Inside a round toy, this part carries the main circuit board over a moving drive and keeps loose leads off it. Heights are over the table; x, y from the body's axis, front at -y.

- Two towers at (±32, -26) step from 10.2 to 8.5 mm across at height 70.5.
- Two posts at (±22, -37.5), 5.6 mm across, end at 50 and take 2.2 mm screws.
- Board: half disc of radius 48.5 mm, underside at 76.5, screws of 2.2 mm at (±42, -14.5) and (±15, -42).
- A 28 mm motor stands through this level at (0, 17); leads rise in front of it, to y -7.
- A plug of 9.9 x 4.1 mm must pass up near the right front wall.
- The drive's deck, top at 45.5, hinges at y 35. Its tilt must end at about 3.5 degrees, against 10 N.
- Wall of the head: radius 52.8 mm. Quantity: 100,000 a year.

Two jobs meet here: a level seat for the board and a stop for the deck. The plate is 1.5 mm of ABS with a 2.4 mm rim, injection moulded, with a radius of 52 mm to clear the head. An open bay at the rear lets the motor and its leads through, and a slot of 13 x 4.4 mm passes the plug. It lies along the wall at -47.5 degrees, where it clears the right leg and the tower's sleeve by about 0.2 mm each. At -52 degrees the leg would stand under the slot's front end and leave about 8 mm of its length clear at full width, against the plug's 9.9 mm. The slot is cut on up through the rim, which would otherwise overhang its outer edge by up to 0.3 mm; the rim is still 1 mm thick there. The designer of the leads is asked to bring those that rise here up through the slot, about 4 mm further back along the wall than they are drawn.

At the front, two sleeves slip over the towers with 0.1 mm of play a side and rest on their steps. Two legs stand on the posts, so two screws hold the whole shelf.

The legs are 10.4 mm across, wider than the posts, and so overhang the deck's edge. Their feet are 4.5 mm above it, about 72.5 mm ahead of the hinge: 4.5 / 72.5 gives just over 3.5 degrees. The legs are hollow, with a 2 mm foot under the screw head. Four bosses lift the board to 76.5 mm.

The part in CadQuery (millimetres):

```python
"""Shelf. Stands on the front towers and two legs. It carries the main board, and keeps loose leads off the drive"""

import math
import cadquery as cq

draft = 0.5
wall = 2
rib_t = 1.2
lead_in = 0.4
small_screw = dict(d=2.2, length=6.5, pilot=1.75, clear=2.4, boss=4.6)
towers = [(-32, -26), (32, -26), (-13.2, 43), (13.2, 43)]
tower_z = 90
tower_d = 8.2
keepers = [(-22, -37.5), (22, -37.5)]
keeper_z = 50
shelf_z, shelf_t, shelf_r, shelf_rim, leg_d = 70.5, 1.5, 52, 2.4, 10.4
shelf_opening = [(23, 36), (23, 8), (16, -1), (16, -8.5)]  # round the upper motor and the deck's leads
duct_r, duct_angle, duct_l, duct_w = 48.6, -47.5, 13, 4.4  # passes the plug near the right front wall, between the right leg and the tower's sleeve
main_z = 76.5
main_screws = [(-42, -14.5), (42, -14.5), (-15, -42), (15, -42)]
slope = math.tan(math.radians(draft))


def both_sides(half):
    return [*half, *((-x, y) for x, y in reversed(half))][::-1]


def cones(places, d, root, tip, lean=slope):
    """d across at the height tip, and growing toward the height root."""
    h = abs(tip - root)
    cone = cq.Solid.makeCone(d / 2 + h * lean, d / 2, h, cq.Vector(0, 0, root), cq.Vector(0, 0, tip - root))
    return cq.Workplane("XY").pushPoints(places).eachpoint(lambda at: cone.moved(at))


def lead_ins(places, d, mouth, way):
    return cones(places, d, mouth, mouth + way * lead_in, lean=1)


top, back = shelf_z + shelf_t, shelf_opening[0][1]
sleeve = tower_d + 2 * (tower_z - main_z) * slope + 0.2
outline = both_sides([(math.sqrt(shelf_r**2 - back**2), back), *shelf_opening])

# rimmed plate
shelf = (
    cq.Workplane("XY", origin=(0, 0, shelf_z))
    .polyline(outline)
    .threePointArc((0, -shelf_r), outline[0])
    .close()
    .extrude(shelf_t + shelf_rim)
    .edges("|Z")
    .fillet(2)
    .faces(">Z")
    .wires()
    .toPending()
    .offset2D(-1.3)
    .cutBlind(-shelf_rim)
)

# sleeves on the front towers
shelf = (
    shelf.union(cones(towers[:2], sleeve + 2 * rib_t, top, main_z))
    .cut(cones(towers[:2], sleeve, shelf_z, main_z))
    .cut(lead_ins(towers[:2], sleeve, shelf_z, 1))
)

# screw bosses, with the pilot's size 2 below the mouth
pilot_depth = main_z - shelf_z
pilot_tip = small_screw["pilot"] - 2 * slope * (pilot_depth - 2)
shelf = (
    shelf.union(cones(main_screws, small_screw["boss"], top, main_z))
    .cut(cones(main_screws, pilot_tip, main_z, shelf_z))
    .cut(lead_ins(main_screws, small_screw["pilot"] - 0.2, main_z, -1))
)

# hollow legs, screwed down through their ends
leg_holes = (
    cq.Workplane("XY", origin=(0, 0, keeper_z))
    .pushPoints(keepers)
    .circle(small_screw["clear"] / 2)
    .extrude(wall)
)
shelf = (
    shelf.union(cones(keepers, leg_d, shelf_z, keeper_z))
    .cut(cones(keepers, leg_d - 2 * shelf_t, top, keeper_z + wall))
    .cut(leg_holes)
    .cut(lead_ins(keepers, small_screw["clear"] - 0.2, keeper_z + wall, -1))
)

duct = (
    cq.Workplane("XY", origin=(0, 0, shelf_z))
    .center(duct_r, 0)
    .slot2D(duct_l, duct_w, 90)
    .extrude(shelf_t + shelf_rim)  # up through the rim, which would overhang the slot
    .rotate((0, 0, 0), (0, 0, 1), duct_angle)
)
shelf = shelf.cut(duct)

result = shelf
```
